- Driven wheel of a tracked pool cleaner. It takes torque from an idler gear, pulls the track and turns a scrubbing roller.
- Datum: its axis; distances outward from the frame's land.
- Bearing: a fixed plastic bush, 40 mm diameter near the land and widening evenly to 40.36 mm at its retaining disc, which is 46 mm across and lies at 19.
- Idler: module 2, 26 teeth, 20°, profile shift −0.3, 52 mm away, teeth from 0.3 to 7.3.
- Track: from 0 to 33, inner face at radius 33.6. Its teeth reach in to radius 29.2 between 10 and 20.5; 24 pass per turn. Each is 5.2 mm thick at the inner face and 3 mm at the tip.
- Roller gear: module 1.5, 24 teeth, axis 10.5 mm off the wheel's, teeth from 24 to 30.8, turning the same way as the wheel.
- 65 rpm, 2.3 N m, 4.2 N m at peak.
- Sandy pool water, no grease. 40,000 a year.

Three drives meet in this wheel at three different depths, so they are stacked along the axis in a single acetal moulding. There are no joints to slip, and acetal runs wet without grease.

- Next to the frame is the spur gear: module 2, 26 teeth, 8 mm wide. Its shift of +0.3 matches the idler's −0.3 at the standard centre distance. Peak tooth force is 4.2 / 0.026 = 162 N, or about 25 MPa at the tooth root.
- Next come 24 blunt teeth on a drum of 28.9 mm radius, just clear of the track's tooth tips.
- Outermost is a ring of 38 internal teeth. An internal gear keeps the direction, and (38 − 24) × 1.5 / 2 gives the 10.5 mm offset. About 3 mm of rim is left outside its roots, and that rim carries the track.

A 3 mm web joins hub and drum. The bore starts at 40.4 mm, which leaves 0.2 mm of radial play for sand and swelling.

The part in build123d (millimetres):

```python
"""Drive wheel. Z is its axis and points outward; the frame's land lies at z = 164."""

import math
from build123d import *

DRAFT = 1
WALL = 3


def polar(r, angle, about=(0, 0)):
    return (about[0] + r * math.cos(math.radians(angle)), about[1] + r * math.sin(math.radians(angle)))


WHEEL_TEETH = 24
WHEEL_R = 33.6
TOOTH_R = 29.2
TRACK_TEETH_X = (174, 184.5)
POST_END = 183
BUSH_D = 40
WHEEL_END = 195
MODULE = 2
SPUR_TEETH = 26
SHIFT = 0.3
BACKLASH = 0.2
RING_MODULE = 1.5
RING_TEETH = 38
SPUR_X, RING_X, GEAR_WIDTH = 164.5, 187, 8


def shrunk(points, d):
    """A polygon of corners (x, y[, radius]) with every side moved in by d."""
    turn = math.copysign(1, sum(a[0] * b[1] - b[0] * a[1] for a, b in zip(points, [*points[1:], points[0]])))
    out = []
    for k, p in enumerate(points):
        here = Vector(*p[:2])
        u, v = (here - Vector(*points[k - 1][:2])).normalized(), (Vector(*points[(k + 1) % len(points)][:2]) - here).normalized()
        q = here + Vector(-u.Y - v.Y, u.X + v.X) * (turn * d / (1 + u.dot(v)))
        radius = max(p[2] - d * turn * math.copysign(1, u.cross(v).Z), 0.3) if len(p) > 2 else None
        out.append((q.X, q.Y, radius) if radius else (q.X, q.Y))
    return out


def contour(points, z=0):
    """The closed outline through corners (x, y[, radius])."""
    corners = []
    for k, p in enumerate(points):
        here = Vector(p[0], p[1], z)
        u, v = ((Vector(q[0], q[1], z) - here).normalized() for q in (points[k - 1], points[(k + 1) % len(points)]))
        half = math.acos(max(u.dot(v), -1)) / 2
        corners.append([here + u * (p[2] / math.tan(half)), here + (u + v).normalized() * (p[2] / math.sin(half) - p[2]), here + v * (p[2] / math.tan(half))] if len(p) > 2 else [here])
    edges = []
    for this, following in zip(corners, [*corners[1:], corners[0]]):
        edges += [Edge.make_three_point_arc(*this)] if len(this) > 1 else []
        edges += [Edge.make_line(this[-1], following[0])] if (this[-1] - following[0]).length > 1e-6 else []
    return Wire(edges)


def lean(height, draft=DRAFT):
    return abs(height) * math.tan(math.radians(draft))


def drafted(points, z0, z1, draft=DRAFT, plane=Plane.XY):
    """The outline at z0, extruded to z1 and narrowing by the draft."""
    if not draft:
        return Solid.extrude(plane * Face(contour(points, z0)), plane.z_dir * (z1 - z0))
    return Solid.make_loft([plane * contour(points, z0), plane * contour(shrunk(points, lean(z1 - z0, draft)), z1)], ruled=True)


def turned(profile):
    """A profile of (radius, z[, corner radius]) revolved about Z."""
    return Solid.revolve(Plane.XZ * Face(contour(profile)), 360, Axis.Z)


def rod(d, z0, z1, draft=0):
    """A round of diameter d at its tip z1, growing toward z0 by the draft."""
    return turned([(0, z0), (d / 2 + lean(z1 - z0, draft), z0), (d / 2, z1), (0, z1)])


def gear_outline(module, teeth, shift=0, backlash=BACKLASH, tip=1, root=1.25):
    """Involute teeth of 20 degrees, one of them on +x."""
    pitch_r, pressure = module * teeth / 2, math.radians(20)
    base_r, tip_r, root_r = pitch_r * math.cos(pressure), pitch_r + module * (tip + shift), pitch_r - module * (root - shift)
    involute = lambda r: math.sqrt((r / base_r) ** 2 - 1) - math.acos(base_r / r)
    half = lambda r: math.degrees((module * (math.pi / 2 + 2 * shift * math.tan(pressure)) - backlash) / (2 * pitch_r) + involute(pitch_r) - involute(max(r, base_r)))
    radii = [root_r + (tip_r - root_r) * k / 5 for k in range(6)]
    edges, step = [], 360 / teeth
    for a in (k * step for k in range(teeth)):
        edges += [
            Edge.make_spline([Vector(polar(r, a - half(r))) for r in radii]),
            Edge.make_three_point_arc(*(polar(tip_r, a + k * half(tip_r)) for k in (-1, 0, 1))),
            Edge.make_spline([Vector(polar(r, a + half(r))) for r in reversed(radii)]),
            Edge.make_three_point_arc(*(polar(root_r, a + b) for b in (half(root_r), step / 2, step - half(root_r)))),
        ]
    return Face(Wire(edges))


driven = True

web, band, bore = SPUR_X + GEAR_WIDTH, TRACK_TEETH_X[1] + 0.5, BUSH_D / 2 + 0.2
ring_r, drum_r = RING_MODULE * (RING_TEETH / 2 - 0.85), TOOTH_R - 0.3
with BuildPart() as part:
    add(turned([(bore + 0.4, SPUR_X), (23.2, SPUR_X), (23.3, web), (drum_r - 0.25, web), (drum_r, band), (WHEEL_R - 0.02, band), (WHEEL_R - 0.12, WHEEL_END - 0.6), (WHEEL_R - 0.7, WHEEL_END),
                (ring_r, WHEEL_END), (ring_r, RING_X), (drum_r - 2.6, RING_X), (drum_r - 2.75, web + WALL), (23.2, web + WALL), (23.1, POST_END - 0.3), (bore + 0.2, POST_END - 0.3), (bore, SPUR_X + 0.4)]))
    tooth = drafted([(drum_r - 0.8, -1.9), (WHEEL_R - 0.02, -1.3), (WHEEL_R - 0.02, 1.3), (drum_r - 0.8, 1.9)], band, web)
    add([Rot(0, 0, (k + 0.5) * 360 / WHEEL_TEETH) * tooth for k in range(WHEEL_TEETH)])
    extrude(Pos(0, 0, RING_X) * gear_outline(RING_MODULE, RING_TEETH, backlash=-BACKLASH, tip=1.25, root=1), GEAR_WIDTH, dir=(0, 0, 1), mode=Mode.SUBTRACT)
    if driven:
        add(Solid.extrude(Pos(0, 0, SPUR_X) * gear_outline(MODULE, SPUR_TEETH, SHIFT, tip=0.85), (0, 0, GEAR_WIDTH)) - rod(45, 160, 180))

result = part.part
```
